In a clockwork toy motor, this shaft takes power from the main gear and passes it to the speed governor through a thin wheel fixed on it. Positions run along the shaft from the motor's mid-plane, plus to the left.

- Side plates: 0.5 mm steel, inner faces at -5.6 and +5.6, holes 1.3 mm.
- Main gear: 48 teeth, module 0.4, profile shift -0.3, from +1.2 to +2.0, its axis 11.2 mm away. This shaft turns six times as fast, at 76 rpm.
- The governor wheel is 0.5 mm thick, starts at +2.9 and must not slip.
- Worst torque: 9 N mm.
- Assembly is by hand. The right plate lies on a nest with holes that hold the shafts upright, and the left plate is lowered over all of them. The neighbouring shafts end at +9.4 and +8.3, and each should find its hole in turn.
- 50,000 a year, oiled once.

Six times the speed of a 48-tooth gear means 8 leaves. So few leaves would be badly undercut, so they get a +0.3 profile shift that matches the gear's -0.3 and keeps the 11.2 mm centres.

Shaft and pinion are one piece of brass C260: headed to its steps, then the leaves are cut. A 2.4 mm barrel lies just under the 2.44 mm leaf roots, so the cutter runs out freely.

The wheel sits on a 1.9 mm square against the pinion's end face, and the square's end is staked over it in a 2.7 mm ring. The square carries the 9 N mm at about 6 MPa in twist, so the staking only has to hold the wheel on.

The 1.2 mm pivots have shoulders at 5.45 mm, which leaves 0.3 mm of end float. The right end runs on to -8 mm to stand in the nest. The left ends at +8.9 mm, between its neighbours, and both are pointed.

The part in build123d (millimetres):

```python
"""Second pinion."""

from math import acos, cos, degrees, pi, radians, sin, tan
from build123d import *

PLATE = 0.5  # steel of motor plates, wheels and legs
MODULE = 0.4
PINION_TEETH = 8
SHIFT, BACKLASH, PINION_OD = 0.3, 0.05, 4.15


def polar(radius, angle, about=(0, 0)):
    return about[0] + radius * cos(radians(angle)), about[1] + radius * sin(radians(angle))


MOTOR_X, END_FLOAT = 5.6, 0.15  # inner faces of the side plates
SHAFT_D = 1.6
PIVOT_D = 1.2
NEST_END, PIVOT_ENDS, POINT_D, POINT_L = -8, {"arbor": 9.4, "second": 8.9, "escape": 7.9, "pallet": 7.3}, 0.4, 0.7
BARREL_D, WHEEL_SQUARE, WHEEL_SQUARE_R, WHEEL_STAKE_D, WHEEL_STAKE_H = 2.4, 1.9, 0.4, 2.7, 0.25
SECOND_X = 2.9
STAR_X = 1.6
PINION_X, ESCAPE_PINION_END = 1, 3.8


def turned(steps, bore=0):
    """Half the section of a round piece from (diameter, from, to) steps."""
    with BuildSketch(mode=Mode.PRIVATE) as half:
        for d, start, end in steps:
            with Locations((bore / 2, start)):
                Rectangle((d - bore) / 2, end - start, align=Align.MIN)
    return half.sketch


SHOULDER_X = MOTOR_X - END_FLOAT  # shafts end against the plates here


def square_area(across, corner):
    return across**2 - (4 - pi) * corner**2


def staking_stock(d, height, core, across, corner):
    """How far a square stands out of its wheel, to make a ring of that size round the `core`."""
    return height * (d**2 - core**2) / (4 / pi * square_area(across, corner) - core**2)


def point_pivots(half, d, *ends):
    """Points the pivots of a half section."""
    for z in ends:
        way = 1 if z > 0 else -1
        with BuildSketch(mode=Mode.PRIVATE) as tip:
            Polygon((POINT_D / 2, z), (d / 2, z - way * POINT_L), (d / 2, z), align=None)
        half = half - tip.sketch
    return half


def gear_outline(teeth, shift, tip_r=None):
    """Involute teeth of 20 degrees; one tooth points along +x."""
    pitch_r, pressure = MODULE * teeth / 2, radians(20)
    base_r, root_r, tip_r = pitch_r * cos(pressure), pitch_r + MODULE * (shift - 1.25), tip_r or pitch_r + MODULE * (1 + shift)
    involute = lambda a: tan(a) - a
    half = lambda r: degrees((MODULE * (pi / 2 + 2 * shift * tan(pressure)) - BACKLASH) / (2 * pitch_r) + involute(pressure) - involute(acos(min(base_r / r, 1))))
    start = max(base_r, root_r)
    flank = (start, (start + tip_r) / 2, tip_r)
    with BuildSketch(mode=Mode.PRIVATE) as outline:
        with BuildLine():
            for k in range(teeth):
                a = 360 * k / teeth
                for s in (1, -1):
                    ThreePointArc(*[polar(r, a + s * half(r)) for r in flank])
                    if root_r < start:
                        Line(polar(root_r, a + s * half(start)), polar(start, a + s * half(start)))
                Line(polar(tip_r, a - half(tip_r)), polar(tip_r, a + half(tip_r)))
                Line(polar(root_r, a + half(start)), polar(root_r, a + 360 / teeth - half(start)))
        make_face()
    return outline.sketch


WHEEL_STOCK = staking_stock(WHEEL_STAKE_D, WHEEL_STAKE_H, SHAFT_D, WHEEL_SQUARE, WHEEL_SQUARE_R)
PINIONS = {"crank": (PINION_X, SECOND_X), "second": (PINION_X, SECOND_X), "escape": (STAR_X + PLATE, ESCAPE_PINION_END)}


def pinion_leaves(name):
    start, end = PINIONS[name]
    return extrude(Plane.XY.offset(start) * gear_outline(PINION_TEETH, SHIFT, PINION_OD / 2), end - start, mode=Mode.PRIVATE)


closed = True
name = "second"
way = 1
closed = closed

face = PINIONS[name][way > 0]
beyond = face + way * PLATE
with BuildPart() as shaft:
    with BuildSketch(Plane.XZ):
        steps = [(PIVOT_D, NEST_END, PIVOT_ENDS[name]), (SHAFT_D, -SHOULDER_X, SHOULDER_X), (BARREL_D, *sorted((face, -way * SHOULDER_X)))]
        add(point_pivots(turned(steps), PIVOT_D, NEST_END, PIVOT_ENDS[name]))
        if closed:
            add(turned([(WHEEL_STAKE_D, *sorted((beyond, beyond + way * WHEEL_STAKE_H)))]))
    revolve(axis=Axis.Z)
    add(pinion_leaves(name))
    with BuildSketch(Plane.XY.offset(face)):
        RectangleRounded(WHEEL_SQUARE, WHEEL_SQUARE, WHEEL_SQUARE_R)
    extrude(amount=way * (PLATE + (0 if closed else WHEEL_STOCK)))

result = shaft.part
```
